- Two sliding bolts and their springs lie in open tracks on the inner side of a floor robot's removable brush guard. This part keeps them in their tracks.
- Datum: the guard's centre line, the bolts' common axis, and the bolts' upper faces.
- Bosses: four, for 2.2 mm screws, with tops 0.1 above the bolts. Two are on the bolts' axis, 23 to each side; two are 6 ahead of it, 68.5 to each side.
- Bolts: 6 wide, from 41 to 89.3 on each side. From 85.3 outward each rises in a ramp above its upper face. Each slides 3 mm inward.
- Springs: 3.6 across, inboard of the bolts.
- Room: a wall 9.6 ahead of the axis, another 6.3 behind it.
- Load: a few newtons when a bolt tries to tilt.
- 50,000 a year.

One flat strip can hold down both bolts and both springs, which is less to handle than a clip for each. It rests on the four bosses, and their height leaves the bolts 0.1 mm to slide in.

Its length comes from the ramps. When a bolt is drawn in by 3 mm, its ramp starts at 82.3 mm from the centre line. The strip ends at 82.0, so it covers as much of the bolt as it can without stopping it.

It is 13.2 mm wide, reaching 9 mm ahead of the bolts' axis to take in the outer bosses and 4.2 mm behind it. At 1.3 mm thick it is stiff enough for a few newtons, with a screw inboard of each spring and another beside each bolt. The four holes are 2.5 mm, clear of the screws' threads.

ABS is moulded in a simple two-part tool, with the gate in the middle of one long edge. The strip is symmetrical left to right.

The model, in CadQuery:

```python
"""Latch keeper. The guard's centre line is at x = 0, the bolts' axis at y = 57 and their upper faces at z = 14.6; ahead is toward -y, and z counts up from the floor under the robot."""

import cadquery as cq

WALL = 3.2
SMALL_CLEAR = 2.5
SIDES = (1, -1)  # left, right
BELLY_Z = 9
FLOOR_Z = BELLY_Z + WALL  # inside of the bottom cover
GUARD_HALF = 87
BOLT_Y = 57
BOLT_Z = FLOOR_Z + 0.2
BOLT_T = 2.2
KEEPER_Z, KEEPER_SCREWS = BOLT_Z + BOLT_T + 0.1, [(23, 57), (68.5, 51)]


def pairs(places):
    return [(side * x, y) for side in SIDES for x, y in places]


def rect(x0, x1, y0, y1, z, height, r):
    """A plate standing on z, its upright edges rounded by r."""
    return (
        cq.Workplane("XY", origin=((x0 + x1) / 2, (y0 + y1) / 2, z))
        .rect(x1 - x0, y1 - y0)
        .extrude(height)
        .edges("|Z")
        .fillet(r)
    )


screw_holes = (
    cq.Workplane("XY", origin=(0, 0, KEEPER_Z))
    .pushPoints(pairs(KEEPER_SCREWS))
    .circle(SMALL_CLEAR / 2)
    .extrude(1.3)
)
keeper = rect(5 - GUARD_HALF, GUARD_HALF - 5, 48, BOLT_Y + 4.2, KEEPER_Z, 1.3, 2).cut(screw_holes)

result = keeper
```
